A 70 mm axial impeller lifts the water out of a pool robot, and this part guides the flow round it and up to the outlet. Heights are from its foot, which stands on four posts for 3.5 mm screws at 50 mm radius, at 30, 150, 210 and 330 degrees. The blades turn between 4 and 15 mm, at 2,000 rpm, and need at most 0.1 N m.

A grille snaps on at the top, 58 mm up: it is a ring of about 77 mm bore, with three fingers whose beads reach in to 75 mm diameter some 11.5 mm below the top. The swirl tries to turn it. Its ring has a notch in the lower edge, 3.2 mm wide, at 0 degrees, from 14 to 10 mm below the top. A foam ring of 80.5 x 91 mm lies round the part, 3 mm above the foot, and the hull presses on it from above. It works under pool water, with sand in the flow; 20,000 a year.

The gap at the blade tips decides how much water slips back, so the bore is 72 mm from 7 mm up, about 1 mm clear of the blades all round. That leaves room for moulding errors and fine sand. Toward the foot the bore flares, to lead the water in. The flare takes in the lowest 3 mm of the blades: the gap grows to about 1.9 mm at their lower edge, and more water slips back there.

Polypropylene is enough: the loads are small and it does not mind the water. The wall is about 2.6 mm and follows the draft, so the tube narrows slightly toward the top.

The foot is a flange of 91 mm diameter and 3 mm thickness, a flat seat just wide enough for the foam ring. Four ears reach out from it to the posts.

A groove round the outside, about 11 to 12 mm below the top, takes the grille's beads; two jaws of the mould form it. A key up one side stops the grille from turning with the swirl.

The model, in build123d:

```python
"""Duct."""

import math
from build123d import *

WALL = 3
FINE = 0.6
CLEAR = 3.9
IMPELLER_R = 35
DUCT_R, DUCT_Z0, DUCT_Z1, DUCT_POSTS, POST_R = 38.5, 230, 288, (30, 150, 210, 330), 50
DUCT_SEAL = (80.5, 91)


def sin(degrees):
    return math.sin(math.radians(degrees))


def cos(degrees):
    return math.cos(math.radians(degrees))


def tan(degrees):
    return math.tan(math.radians(degrees))


def polar(r, angle, about=(0, 0)):
    return (about[0] + r * cos(angle), about[1] + r * sin(angle))


def box(x0, x1, y0, y1, r=0):
    return [(x0, y0, r), (x1, y0, r), (x1, y1, r), (x0, y1, r)]


def bends(corners):
    """Each corner's point, the directions into and out of it, and its radius."""
    points = [Vector(*c[:2]) for c in corners]
    for k, (p, c) in enumerate(zip(points, corners)):
        yield p, (p - points[k - 1]).normalized(), (points[(k + 1) % len(points)] - p).normalized(), c[2] if len(c) > 2 else 0


def inset(corners, by):
    way = math.copysign(1, sum(a[0] * b[1] - a[1] * b[0] for a, b in zip(corners, corners[1:] + corners[:1])))
    moved = []
    for p, a, b, r in bends(corners):
        q = p + Vector(-a.Y - b.Y, a.X + b.X) * (way * by / (1 + a.dot(b)))
        moved.append((q.X, q.Y, r and max(r - by * math.copysign(1, way * a.cross(b).Z), 0.3)))
    return moved


def runs(corners, z=0):
    """The outline's lines (start, end) and arcs (start, middle, end) at height z."""
    turns, lift = [], Vector(0, 0, z)
    for p, a, b, r in bends(corners):
        half = math.acos(max(-1, min(1, a.dot(b)))) / 2
        reach = r * math.tan(half)
        points = [p - a * reach, p + (b - a).normalized() * (r / math.cos(half) - r), p + b * reach] if r else [p]
        turns.append([q + lift for q in points])
    found = []
    for here, there in zip(turns, turns[1:] + turns[:1]):
        found += [here] * (len(here) == 3) + [[here[-1], there[0]]] * ((here[-1] - there[0]).length > 1e-6)
    return found


def edge(run):
    return Edge.make_line(*run) if len(run) == 2 else Edge.make_three_point_arc(*run)


def face(corners, z=0):
    return Face(Wire([edge(run) for run in runs(corners, z)]))


def wall_between(a, b):
    """The face between two lines or two arcs: a plane, cylinder or cone where it can be."""
    if len(a) == 2 and (a[1] - a[0]).normalized().cross((b[1] - b[0]).normalized()).length < 1e-9:
        return Face(Wire.make_polygon([a[0], a[1], b[1], b[0]]))
    if len(a) == 3:
        low, high = edge(a), edge(b)
        shift, coaxial = high.arc_center - low.arc_center, all(((p - low.arc_center) / low.radius - (q - high.arc_center) / high.radius).length < 1e-7 for p, q in zip(a, b))
        if coaxial and math.hypot(shift.X, shift.Y) < 1e-6:
            return Face.revolve(Edge.make_line(a[0], b[0]), math.degrees(low.length / low.radius), Axis(low.arc_center, (a[1] - a[0]).cross(a[2] - a[1])))
    return Face.make_surface_from_curves(edge(a), edge(b))


class Lofted(BasePartObject):
    """Straight walls through sections (outline, height)."""

    def __init__(self, *sections, on=Plane.XY, mode=Mode.ADD):
        rings = [runs(*section) for section in sections]
        walls = [wall_between(a, b) for low, high in zip(rings, rings[1:]) for a, b in zip(low, high, strict=True)]
        solid = Solid(Shell([face(*sections[0]), *walls, face(*sections[-1])]))
        super().__init__(solid.transform_shape(on.reverse_transform), mode=mode)


class Drafted(Lofted):
    """An outline at z0, extruded to z1 with draft; it narrows toward z1."""

    def __init__(self, corners, z0, z1, draft=1, on=Plane.XY, mode=Mode.ADD):
        super().__init__((corners, z0), (inset(corners, abs(z1 - z0) * tan(draft)), z1), on=on, mode=mode)


class Slab(BasePartObject):
    """An outline extruded straight from z0 to z1."""

    def __init__(self, corners, z0, z1, on=Plane.XY, mode=Mode.ADD):
        super().__init__(Solid.extrude(face(corners, z0), (0, 0, z1 - z0)).transform_shape(on.reverse_transform), mode=mode)


class Turned(BasePartObject):
    """A profile (radius, height) revolved about z, at one or several places."""

    def __init__(self, profile, at=(0, 0), on=Plane.XY, mode=Mode.ADD):
        solid = Solid.revolve(face(profile).rotate(Axis.X, 90), 360, Axis.Z)
        places = at if isinstance(at, list) else [at]
        super().__init__(Compound([solid.moved(on.location * Pos(*place)) for place in places]), mode=mode)


class Peg(Turned):
    """A boss, pin or hole of diameter d at z0, which narrows toward z1 by its draft."""

    def __init__(self, d, z0, z1, at=(0, 0), draft=0, on=Plane.XY, mode=Mode.ADD):
        super().__init__([(0, z0), (d / 2, z0), (d / 2 - abs(z1 - z0) * tan(draft), z1), (0, z1)], at, on, mode)


CUT = Mode.SUBTRACT

r, top = DUCT_R, DUCT_Z1 - DUCT_Z0
bore = IMPELLER_R + 1
with BuildPart() as duct:
    Turned([(r + 1.5, 0), (DUCT_SEAL[1] / 2, 0), (DUCT_SEAL[1] / 2, WALL), (r + 1.5, WALL), (r + 0.1, WALL + 3), (r - 0.3, top - 14.5), (r - 1.2, top - 12.4), (r - 1.2, top - 11.1), (r - 0.35, top - 10.4), (r - 0.45, top - 1), (r - 1.3, top), (bore - 0.55, top), (bore, 7, 6), (bore + 1.6, 1.5)])
    Drafted(box(r - 1.5, r + 1.6, -1.7, 1.7), WALL, top - 10.5, FINE)  # key against the swirl's torque on the grille
    with Locations(*[Rot(0, 0, angle) for angle in DUCT_POSTS]):
        Slab([(r + 2.5, -6), (POST_R + 5, -5, 4.5), (POST_R + 5, 5, 4.5), (r + 2.5, 6)], 0, WALL)
    Peg(CLEAR, 0, WALL, [polar(POST_R, angle) for angle in DUCT_POSTS], mode=CUT)

result = duct.part
```
